Five spring contacts drop into collars in the floor of a 400 V box. As the box is plugged on, they push back with 75 N together. Something has to hold them down and keep the unfused leads apart.

Datum: the tops of two bosses for 4 mm screws, on the line through the contacts' middles. X runs along the row, Y toward the breaker. Contacts stand at X −55 (earth), −33, −11, 11 and 33, the screws at X −70 and 51. The contacts are 12 mm wide in Y, with their backs 4.7 below the datum; leave them 0.1 of play. Their collars measure 18.2 in X and 17.6 in Y, and end 4.6 below the datum. The earth contact's screw, at Y 15, has a head 8 across that stands 0.5 above the datum.

The four live leads leave toward +Y along the floor, 8 below the datum. They pass under a steel rail that spans Y 27.5 to 62.5, its underside 2.2 above the datum. They must stay separated, and covered, until past it. At Y 36 each is gripped by a slotted rib on the floor, 10 wide in X, that ends 0.3 below the datum. Live metal may touch the part: flame-retardant, 125 °C ball pressure. 10,000 a year.

Only 2.2 mm lies between the bosses and the rail, so the part is a 2 mm plate that gets its stiffness from ribs underneath. Glass-filled, flame-retardant PA6 is stiff enough and suits parts near live metal; it is injection moulded, parted at the plate's flat face.

Two ribs, 1.5 mm thick and 4.6 deep, run along the row 3.5 mm either side of its middle and stop 0.1 mm above the contacts' backs. With all 75 N at mid-span between the screws, 121 mm apart, the moment is 2.3 N·m. Plate and these two ribs alone would then see about 70 MPa; the skirt and the apron relieve them.

An apron reaches to Y 65, past the rail. Five barriers under it, at 22 mm spacing, run down to 0.3 mm above the floor and give each live lead its own duct. A skirt closes the row on the other side. The screw holes are 4.5 mm, plain.

The part in CadQuery (millimetres):

```python
"""Contact retainer."""

import math

import cadquery as cq

DRAFT = 1
FINE_DRAFT = 0.5
BASE_WALL = 3
CLEARANCE = 4.5
BAR_PITCH, ROW_Y = 22, -10
LIVE_XS = [(k - 1.5) * BAR_PITCH for k in range(4)]  # N, L1, L2, L3
EARTH_X = LIVE_XS[0] - BAR_PITCH
FORK_BACK = 6.3
FORK_FLOAT = 0.1
POCKET_TOP = FORK_BACK + FORK_FLOAT
RETAINER_Z, RETAINER_T, RETAINER_H, APRON_H, FIN, FIN_Y, SKIRT_Y = 11, 2, 23, 65, 1.5, 3.5, -11
RETAINER_SCREWS = [(EARTH_X - 15, ROW_Y), (LIVE_XS[-1] + 18, ROW_Y)]


def plate(w, h, r, x, y):
    """Rounded plate, w x h at its top, that narrows by its draft toward z = 0."""
    inset = RETAINER_T * math.tan(math.radians(DRAFT))
    outline = cq.Sketch().rect(w - 2 * inset, h - 2 * inset).vertices().fillet(r - inset)
    return cq.Workplane("XY", origin=(x, y, 0)).placeSketch(outline).extrude(RETAINER_T, taper=-DRAFT)


def fins(w, h, z, at):
    """Fins, w x h at z = 0, that narrow by their draft down to z."""
    return cq.Workplane("XY").pushPoints(at).rect(w, h).extrude(z, taper=FINE_DRAFT)


(left, _), (right, _) = RETAINER_SCREWS
middle, span, floor = (left + right) / 2, right - left, BASE_WALL + 0.3 - RETAINER_Z

retainer = (
    plate(span + 12, RETAINER_H, 3, middle, -1)
    .union(plate(4 * BAR_PITCH + 4, APRON_H, 3, 0, APRON_H / 2))  # covers the live tabs, and their leads until past the rail
    .union(fins(span - 12, FIN, POCKET_TOP - RETAINER_Z, [(middle, -FIN_Y), (middle, FIN_Y)]))  # ribs on the collars, behind the forks
    .union(fins(span - 12, FIN, floor, [(middle, SKIRT_Y)]))  # skirt
    .union(fins(FIN, APRON_H - 1 - SKIRT_Y, floor, [(k * BAR_PITCH, (APRON_H - 1 + SKIRT_Y) / 2) for k in range(-2, 3)]))  # phase barriers
    .cut(cq.Workplane("XY", origin=(0, 0, -1)).pushPoints([(left, 0), (right, 0)]).circle(CLEARANCE / 2).extrude(RETAINER_T + 2))
)

result = retainer
```
